- Upright wall inside a steel workbench. It keeps a cupboard's contents out of the drawers next door and ties the front upright to the rear one.
- It stands between two uprights, each 40 mm wide, whose facing sides are 460 mm apart.
- Datum: the uprights' common centre plane, x = 0, with the cupboard on the + side; z = 0 on top of the base frame.
- A 1 mm floor lies at z = 0, and the worktop's underside is at z = 840 mm. Keep 4 mm clear of the base frame and of the worktop, as room for the frame's weld beads.
- Drawer posts begin at x = -10 mm, and a shelf bracket at x = +20 mm.
- It may pass 1,500 N vertically from the front upright to the rear one.
- Two in each bench, so 3,000 a year.

The load is a shear over a tall wall, so thin sheet is enough: 1,500 N over 832 mm x 1 mm is 1.8 MPa. A long strip this wide, held only along its two flanges, buckles near 5 MPa, so 1 mm DC01 needs no ribs.

The sheet is laser cut and folded into a shallow channel. Its web runs down the centre plane, and a 15 mm flange at each end lies flat on an upright, which gives the welder a lap instead of a thin edge. Both flanges turn the same way. Pointing to the cupboard, they end 5 mm short of the shelf bracket, while the web stays 9.5 mm clear of the drawer posts.

The outside depth is 460 mm, to meet both uprights. The height is 832 mm, which leaves 4 mm at either end, so that it clears the frame's weld beads and touches neither floor nor worktop.

The part in OpenSCAD (millimetres):

```openscad
// Partition. Shuts a cupboard off from the drawers. Here z = 0 is at its mid-height, 420 mm above the base frame

$fn = 96;

LIGHT = 1;
CASTER_H = 98;
PAD_T = 10;
FACE = 40;
DEEP = 60;
OPENING = 800;
DEPTH = 580;
HEIGHT = OPENING + 2 * FACE;
SPAN = DEPTH - 2 * DEEP;
BASE = CASTER_H + PAD_T;
SILL = BASE + FACE;
TOP = BASE + HEIGHT;
FLANGE = 15;
BEAD = 4;

width = TOP - SILL - 2 * BEAD;
eps = 0.01;

// Rectangle from x = back to x = front, with its two back corners rounded
module section(back, front, span, r) {
    hull() {
        for (side = [-1, 1])
            translate([back + r, side * (span / 2 - r)])
                circle(r);
        translate([back + r, -span / 2])
            square([front - back - r, span]);
    }
}

module inside() {
    section(LIGHT / 2, FLANGE + eps, SPAN - 2 * LIGHT, LIGHT);
}

linear_extrude(height = width, center = true)
    difference() {
        section(-LIGHT / 2, FLANGE, SPAN, 2 * LIGHT);
        inside();
    }
```
